On a soldering robot the iron's hanger hangs from a turning shaft. Please design the piece between them.

Datum: shaft axis, z = 0 at the shaft's lower end, y to the rear. The shaft is plain, 14 mm in diameter, and its last 12 mm are yours. It has no flat or key there. A technician must be able to turn the piece on the shaft to set its angle, then lock it from the front.

The hanger's top face lies at z = 0, from y = 15 to 29.7 and x = ±18. It has two M4 threads at x = ±6, y = 22.5, entered from above.

The iron's lead, 5.5 mm thick, rises beside you at x = 21.8, y = 24. Its clip bears on a face at x = 18 with one M3 screw at y = 16.5.

The drive can twist the joint with 1.15 N m; iron and tool weigh up to 2.7 kg. At the top of the stroke it all enters a cover, so stay within a radius of 40 mm. 300 a year.

With a plain shaft and an angle to set by hand, a split clamp is the simple answer: one screw frees it and one screw holds it. A set screw would mark the shaft and pull it off centre.

I mill it from 6061, 36 x 38.5 mm and 12 mm thick, to use all of the shaft that is offered. The bore is reamed to 14 mm. A slit 1.5 mm wide runs from it to the right side, and an M4 screw crosses the slit 12.5 mm from the axis, with its head sunk in the front face.

With 1.5 kN in the screw, the bore grips with about 3 kN on each half. At a friction of 0.1 that holds 2 x 0.1 x 3,000 x 0.007 = 4.2 N m, less what it takes to flex the hub, against 1.15 N m.

The body reaches back to y = 28, over the hanger, with two clearance holes for its screws. The right face carries the clip's M3 thread. The farthest corner is 33 mm from the axis.

CAD program (OpenSCAD, mm):

```openscad
// Hub. The origin is the iron's tip, on the shaft's axis; the shaft's lower end, z = 0 in the brief, lies at z = 106.5 here.

$fn = 96;
eps = 0.01;

// Screw diameter, size
PITCH = [[3, 0.5], [4, 0.7]];
CLEARANCE = [[3, 3.4], [4, 4.5]];
COUNTERBORE = [[3, 6], [4, 8]];
LEAD_IN = 0.4;
CLIP_BAND = 1;
CLIP_FOOT = 4.75;
IRON_LEAD = 5.5;
R_SHAFT_D = 14;
HUB_HALF = 18;
HUB_Y = [-10.5, 28];
HUB_Z = [106.5, 118.5];
HUB_SLIT = 1.5;
LEAD_CLIP_Y = 24;

HUB_HIGH = HUB_Z[1] - HUB_Z[0];
HUB_MID = (HUB_Z[0] + HUB_Z[1]) / 2;

// Screws: diameter, length, what they clamp, where their heads bear
HUB_SCREW_D = 4;
HUB_SCREW_LONG = 14;
HUB_SCREW_GRIP = 6 + HUB_SLIT / 2;
HUB_SCREW_AT = [12.5, -6, HUB_MID];
HUB_SCREW_SUNK = 5;

LEAD_CLIP_SCREW_D = 3;
LEAD_CLIP_SCREW_LONG = 8;
LEAD_CLIP_SCREW_GRIP = 2 * CLIP_BAND;
LEAD_CLIP_SCREW_AT = [HUB_HALF + LEAD_CLIP_SCREW_GRIP, LEAD_CLIP_Y - IRON_LEAD / 2 - CLIP_FOOT, HUB_MID];

HANGER_SCREW_D = 4;
HANGER_SCREW_X = 6;
HANGER_SCREW_Y = 22.5;

module oblong(u, v, radius) {
    offset(r = radius) offset(delta = -radius)
        translate([u[0], v[0]]) square([u[1] - u[0], v[1] - v[0]]);
}

// Clearance hole along z from the head's seat, counterbored by sunk
module clear(d, grip, sunk = 0) {
    translate([0, 0, -eps]) cylinder(d = lookup(d, CLEARANCE), h = grip + eps);
    if (sunk > 0)
        translate([0, 0, -sunk]) cylinder(d = lookup(d, COUNTERBORE), h = sunk);
}

// Tapped hole along z: blind with two pitches to spare and a deeper drill
module tapped(d, long, grip) {
    pitch = lookup(d, PITCH);
    thread = ceil(2 * (long - grip + 2 * pitch)) / 2;
    drilled = thread + ceil(4 * pitch) / 2;
    drill_r = (d - pitch) / 2;
    translate([0, 0, grip])
        rotate_extrude()
            polygon([
                [0, -eps], [d / 2, -eps], [d / 2, thread],
                [drill_r, thread], [drill_r, drilled],
                [0, drilled + drill_r / tan(140 / 2)]
            ]);
}

difference() {
    translate([0, 0, HUB_Z[0]])
        linear_extrude(HUB_HIGH) oblong([-HUB_HALF, HUB_HALF], HUB_Y, 2);

    // Shaft's bore
    translate([0, 0, HUB_Z[0] - eps])
        cylinder(d = R_SHAFT_D, h = HUB_HIGH + 2 * eps);
    translate([0, 0, HUB_Z[1] - LEAD_IN])
        cylinder(r1 = R_SHAFT_D / 2, r2 = R_SHAFT_D / 2 + LEAD_IN + eps, h = LEAD_IN + eps);

    // Slit
    translate([0, -HUB_SLIT / 2, HUB_Z[0] - eps])
        cube([HUB_HALF + eps, HUB_SLIT, HUB_HIGH + 2 * eps]);

    // Hanger screws
    for (x = [-HANGER_SCREW_X, HANGER_SCREW_X])
        translate([x, HANGER_SCREW_Y, HUB_Z[0]])
            clear(HANGER_SCREW_D, HUB_HIGH + eps);

    // Hub screw
    translate(HUB_SCREW_AT) rotate([-90, 0, 0]) {
        clear(HUB_SCREW_D, HUB_SCREW_GRIP - HUB_SLIT / 2, HUB_SCREW_SUNK);
        tapped(HUB_SCREW_D, HUB_SCREW_LONG, HUB_SCREW_GRIP);
    }

    // Lead clip screw
    translate(LEAD_CLIP_SCREW_AT) rotate([0, -90, 0])
        tapped(LEAD_CLIP_SCREW_D, LEAD_CLIP_SCREW_LONG, LEAD_CLIP_SCREW_GRIP);
}
```
